Five cables drop through the middle of our welding robot's hollow waist drive: one of 24 mm, two of 8 and two of 6, which fit side by side in a 39 mm circle. We need a liner that keeps them off the spinning gearbox and keeps its grease away from them.

All sizes are on the waist axis, with depths from the top face of the rotating deck:

- The deck carries your part. It is 16 mm thick, with a 46 mm bore.
- The gearbox's hollow is 48 mm wide from 69 to 165 mm down. Its input turns at up to 950 rev/min.
- A 45 x 62 x 8 lip seal, fixed in the base, lies from 165 to 173 mm down.
- Above the deck, a cable clamp's foot starts 28 mm from the axis and its ring 5 mm up.

The part turns with the deck, ±165° at up to 175°/s. It carries only the drag of the cables. We build 300 robots a year, with one in each.

The seal wants a 45 mm shaft and the cables a 39 mm circle, so the tube is 45 mm outside and 40 inside, with a 2.5 mm wall. That leaves 1.5 mm all round in the gearbox's hollow.

It is turned from C45 and blackened, because the seal's lip rubs on it, and steel wears less than aluminium there. It reaches 180 mm down, 7 mm past the seal.

The top 17 mm is thicker, 45.96 mm, to fit the deck's bore. The seal's running surface therefore passes that bore with 0.5 mm to spare and isn't scored. Retaining compound fills the 0.04 mm of play, holds the tube and closes the gear room.

A collar, 54 mm across and 4 mm thick, rests on the deck and sets the depth. It stays 1 mm clear of the clamp's foot and of its ring. The edges are broken by 0.3 mm. At the lower end that alone leaves 44.4 mm across, which is too blunt for the seal: its lip is narrower than the shaft until it is stretched, so such an end can fold or cut it and let grease out to the cables. The outside of the lower end therefore has a smooth chamfer down to 41.5 mm across, 4 mm long, whose own edges are then broken too. The full 45 mm still runs on to 2.7 mm below the seal. Even so, the lip must be greased and the tube lowered into it with care.

The part in build123d (millimetres):

```python
"""Cable tube."""

import math
from build123d import *

PLAY = 0.04
WIDE_PLAY = 0.12
TURRET_ROOF = 16
TUBE_D, TUBE_BORE, TUBE_L = 45, 40, 180
TUBE_TIP, TUBE_LEAD = 41.5, 4  # a smooth chamfer that stretches the seal's lip: width at the end, length
HERE = Location()


def outline(points):
    """A face through (x, y) corners; a third number rounds that corner."""
    turns = []
    for a, b, c in zip(points[-1:] + points[:-1], points, points[1:] + points[:1]):
        p = Vector(b[:2])
        if len(b) < 3 or b[2] <= 0:
            turns.append((p, None, p))
            continue
        u, v = (Vector(a[:2]) - p).normalized(), (Vector(c[:2]) - p).normalized()
        half = math.acos(u.dot(v)) / 2
        turns.append((p + u * b[2] / math.tan(half), p + (u + v).normalized() * (b[2] / math.sin(half) - b[2]), p + v * b[2] / math.tan(half)))
    edges = []
    for (start, middle, end), following in zip(turns, turns[1:] + turns[:1]):
        edges += [Edge.make_three_point_arc(start, middle, end)] if middle is not None else []
        edges += [Edge.make_line(end, following[0])] if (following[0] - end).length > 1e-6 else []
    return Face(Wire(edges))


def spin(points, at=HERE, mode=Mode.ADD):
    """Revolves (radius, z) corners about the z of a place."""
    revolve((at * Rot(90, 0, 0)) * outline(points), Axis(at.position, Plane(at).z_dir), mode=mode)


def shaft(d):
    """The radius of a spigot that slips into a bore of this size."""
    return (d - (PLAY if d < 120 else WIDE_PLAY)) / 2


def bevelled(points, size=0.5):
    """A turned profile, counterclockwise, with a lead-in at every outside corner off the axis."""
    out = []
    for a, b, c in zip(points[-1:] + points[:-1], points, points[1:] + points[:1]):
        toward = lambda q: tuple(round(v + size * (w - v) / math.dist(b, q), 3) for v, w in zip(b, q))
        out += [toward(a), toward(c)] if b[0] and (b[0] - a[0]) * (c[1] - b[1]) > (b[1] - a[1]) * (c[0] - b[0]) else [b]
    return out


TUBE_PROFILE = bevelled([(TUBE_BORE / 2, -TUBE_L), (TUBE_TIP / 2, -TUBE_L), (TUBE_D / 2, TUBE_LEAD - TUBE_L), (TUBE_D / 2, -TURRET_ROOF - 2), (shaft(TUBE_D + 1), -TURRET_ROOF - 1), (shaft(TUBE_D + 1), 0), (27, 0), (27, 4), (TUBE_BORE / 2, 4)], 0.3)
points = TUBE_PROFILE

with BuildPart() as p:
    spin(points)

result = p.part
```
